This door closes the battery compartment under a child's toy, and the toy standard lets it open only with a tool. It goes up into a frame with an opening of 32.5 × 67 mm, 2.7 mm deep; measured from the opening's front edge and its middle line, the frame has two slots through its 3 mm front, 8.4 mm wide and 1.6 mm high, flush with the opening's inner end, 9 mm to either side. A 2.3 mm screw with a 1.6 mm waisted neck must stay with the door, and goes in 61.4 mm back and 8 mm to the right, while a switch knob has to stay free at the same distance, 5 mm to the left. Just above lie two AA cells, 14.5 mm across and 14.9 mm apart, in a bay 30 mm wide that starts 1.2 mm back and is 54.7 mm long. In a drop from 850 mm their 46 g lands on the door. Yearly: 200,000.

A single screw keeps opening quick, so the front is held by two tongues, 8 mm wide and 2.8 mm long. They thin toward their tips, which lets the door tilt in.

The plate is 1.5 mm of ABS. Its back end is only half as wide: it reaches the screw on the right and leaves the switch free on the left. With 0.2 mm of gap at the sides and its face sunk 1.2 mm in the frame, its outer edge gives a fingernail no hold.

The screw's hole is 1.9 mm. The 2.3 mm thread is wound through once, and then the screw hangs by its neck.

The falling cells would bend a flat plate, so three ribs 1.2 mm thick run along the bay: one 4.3 mm high in the valley between the cells, and two 3 mm high beside them, where the round cells leave room. The drop is still to be tested.

The part in build123d (millimetres):

```python
"""Battery door. Lies sunk in its frame. Two tongues hold its front and a captive screw its back; three ribs beside the cells stiffen it.

-Y is the front, +X the toy's left and +Z up. The opening's front edge lies at Y = -23.25, its middle line at X = 0 and its inner end at Z = 29.
"""

from build123d import *

DRAFT = 1
CELL_L = 50.3
BAY_FRONT, BAY_RIM, BAY_WALL, BAY_HALF, DECK_L = -22, 29, 1.2, 15, 8.6
STRIP = 0.3
CELL_SPRING_L = 3.8
BAY_BACK = BAY_FRONT + CELL_L + CELL_SPRING_L + 2 * STRIP
BAY_ENDS = (BAY_FRONT - BAY_WALL, BAY_BACK + DECK_L + 2 * BAY_WALL)
DECK_Y = BAY_BACK + BAY_WALL + DECK_L / 2
DOOR_T, DOOR_RIB_T, DOOR_RIBS = 1.5, 1.2, {0: 4.3, -14.2: 3, 14.2: 3}  # x and height
DOOR_TONGUES, DOOR_TONGUE = (-9, 9), (8, 2.8)
DOOR_SCREW = (-8, DECK_Y)
DOOR_HOLE_D = 1.9


def rounded(points, radius):
    with BuildSketch(mode=Mode.PRIVATE) as outline:
        Polygon(*points, align=None)
        if radius:
            fillet(outline.vertices(), radius)
    return outline.sketch


def oblong(at, width, height, radius=0):
    return rounded([(at[0] + u * width / 2, at[1] + v * height / 2) for u, v in ((-1, -1), (1, -1), (1, 1), (-1, 1))], radius)


def drafted(outline, root, tip, draft=DRAFT):
    """The outline at height root, drawn along Z to tip and narrowing that way."""
    solid = Solid.extrude(Pos(0, 0, root) * outline.face(), (0, 0, tip - root))
    return solid.draft(solid.faces().filter_by(Plane.XY, reverse=True), Plane((0, 0, root), z_dir=(0, 0, tip - root)), draft)


front, back, face = BAY_ENDS[0] + 0.2, BAY_BACK + BAY_WALL, BAY_RIM - DOOR_T
half, end = BAY_HALF + BAY_WALL - 0.2, BAY_ENDS[1] - 0.3
with BuildPart() as door:
    with BuildSketch(Plane.XY.offset(face)):
        add(rounded([(-half, front), (half, front), (half, back), (0, back), (0, end), (-half, end)], 2))
        with Locations(DOOR_SCREW):
            Circle(DOOR_HOLE_D / 2, mode=Mode.SUBTRACT)
    extrude(amount=DOOR_T)
    with BuildSketch(*[Plane.YZ.offset(x) for x in DOOR_TONGUES]):
        Polygon((front, face), (front, BAY_RIM), (front - DOOR_TONGUE[1], BAY_RIM - 0.45), (front - DOOR_TONGUE[1], face), align=None)
    extrude(amount=DOOR_TONGUE[0] / 2, both=True)
    for x, height in DOOR_RIBS.items():
        add(drafted(oblong((x, (BAY_FRONT + BAY_BACK) / 2), DOOR_RIB_T, BAY_BACK - BAY_FRONT - 2.4), BAY_RIM, BAY_RIM + height))

result = door.part
```
